- Carries a drone's flight controller on soft mounts, so that its motion sensors feel less vibration.
- Datum: the tray's centre, seen from above.
- Controller: 38 × 54 mm, 40 g, on top; four M2.5 threads in its underside on a 28 × 44 mm rectangle.
- Mounts: four silicone pieces, 8 mm across, below; M2 threads on a 40 × 66 mm rectangle, with screws from above.
- Hard landing: 20 g.
- Dry, inside the body.
- 50 a year.

This is a flat carrier between two hole patterns, so it is laser-cut from 1.2 mm 6061-T6 sheet with no bends.

It measures 50 × 74 mm. That just covers the mounts, whose outer edges lie 24 and 37 mm from the centre. The mounts' screws sit 6 mm beyond the controller's ends, so a driver reaches them with the controller in place.

A 30 × 32 mm window takes out metal under the controller and brings the tray to about 9 g. It still leaves 5.2 mm between its rounded corners and the controller's screw holes. The load is small: controller and tray together are 49 g, which at 20 g is 9.6 N, or 2.4 N a mount.

CAD program (build123d, mm):

```python
"""Controller tray."""

from build123d import *

CLEAR = {2: 2.4, 2.5: 2.9, 3: 3.4, 4: 4.2, 6: 6.4}
FC_AT = (-90, 8)
FC_TRAY_SIZE = (50, 74)
FC_TRAY_T = 1.2
FC_MOUNTS = (40, 66)
MODULES = {  # centre, size, screw pattern, sockets on top
    "Flight controller": (FC_AT, (38, 54, 12), (28, 44), {"supply": (11, 21), "backup": (-13, 4), "bus": (5.5, 12), "button": (0, 21), "mast": (-5.5, 12), "receiver": (-11, 21), "radio": (0, -21), "gimbal": (11, -21)}),
    "Video radio": ((92, 9.5), (42, 66, 14), (32, 56), {"supply": (-8, 26), "computer": (8, 26), "video": (-11, -26), "controller": (0, -26), "antenna": (11, -26), "light": (-2, 6)}),
    "Mission computer": ((88, 100), (38, 46, 12), (28, 36), {"supply": (-11, 16), "stub": (0, 16), "antenna": (11, 16), "radio": (12, -16)}),
    "Control receiver": ((-103, 103), (24, 36, 9), (14, 26), {"antenna": (-4, -12), "controller": (3, 0), "stub": (0, 12)}),
    "Gimbal controller": ((0, -104), (52, 28, 13), (42, 18), {"controller": (-18, -6), "video": (0, -6), "supply": (18, -6)})}


def grid(span, centre=(0, 0)):
    return [(centre[0] + i * span[0] / 2, centre[1] + j * span[1] / 2) for i in (-1, 1) for j in (-1, 1)]


def punch(d, points):
    with Locations(*points):
        Circle(d / 2, mode=Mode.SUBTRACT)


with BuildPart() as tray:
    with BuildSketch():
        RectangleRounded(*FC_TRAY_SIZE, 5)
        RectangleRounded(30, 32, 5, mode=Mode.SUBTRACT)
        punch(CLEAR[2], grid(FC_MOUNTS))
        punch(CLEAR[2.5], grid(MODULES["Flight controller"][2]))
    extrude(amount=FC_TRAY_T)

result = tray.part
```
